The bush closes the hole where a cable leaves the end of an encoder's jaw, and keeps the cable off the metal edge.

Interfaces, measured from the jaw's end face on the hole's axis:
- The hole is 6 mm across. A metal ferrule fills it from 1 mm inside the face inward.
- The cable's jacket is 4.6 mm across. The bush is slipped on before the cable is wired.
- On one side, a moving glass scale passes 4.1 mm from the axis and must never be touched.
- Outside the face, 3 mm of length is free.

Dust must stay out of the optics. A pull on the cable is taken elsewhere. The surroundings are clean air at 10 to 40 °C, with now and then a wipe with isopropanol. 300 are needed a year.

The glass scale limits the flange. At 7.5 mm across it reaches 3.75 mm from the axis, which leaves about 0.35 mm to the scale and still covers the 6 mm hole by 0.75 mm all round.

Behind the flange a spigot 6 mm across and 1 mm long fills the hole as far as the ferrule. It is too short to hold by itself, so the bush is bonded in. That is enough, since it carries no pull.

The bore is 4.4 mm, so it grips the jacket by 0.1 mm a side: tight against dust, yet easy to slide along the cable. The flange is 1.3 mm thick, with its outer edge rounded to 0.6 mm.

I mould it in chloroprene rubber, which is soft on the jacket and stands wiping with alcohol. The mould parts at the flange, so bore and spigot draw straight out.

The part in OpenSCAD (millimetres):

```openscad
// Cable bush.

$fn = 96;

CABLE_D = 4.6;
BUSH_D = 7.5;
BUSH_T = 1.3;
BUSH_R = 0.6;
BUSH_GRIP = 0.1;  // a side, on the jacket
CABLE_BORE = 6;
SPIGOT_L = 1;
eps = 0.01;

// disc on the floor, its top edge rounded by r
module rounded_disc(d, t, r) {
    steps = 24;
    rotate_extrude()
        polygon(concat(
            [[0, 0], [d / 2, 0]],
            [for (i = [0:steps])
                let (a = 90 * i / steps)
                [d / 2 - r + r * cos(a), t - r + r * sin(a)]],
            [[0, t]]
        ));
}

module bush() {
    difference() {
        union() {
            rounded_disc(BUSH_D, BUSH_T, BUSH_R);
            translate([0, 0, -SPIGOT_L])
                cylinder(d = CABLE_BORE, h = SPIGOT_L + eps);
        }
        translate([0, 0, -SPIGOT_L - eps])
            cylinder(r = CABLE_D / 2 - BUSH_GRIP, h = SPIGOT_L + BUSH_T + 2 * eps);
    }
}

bush();
```
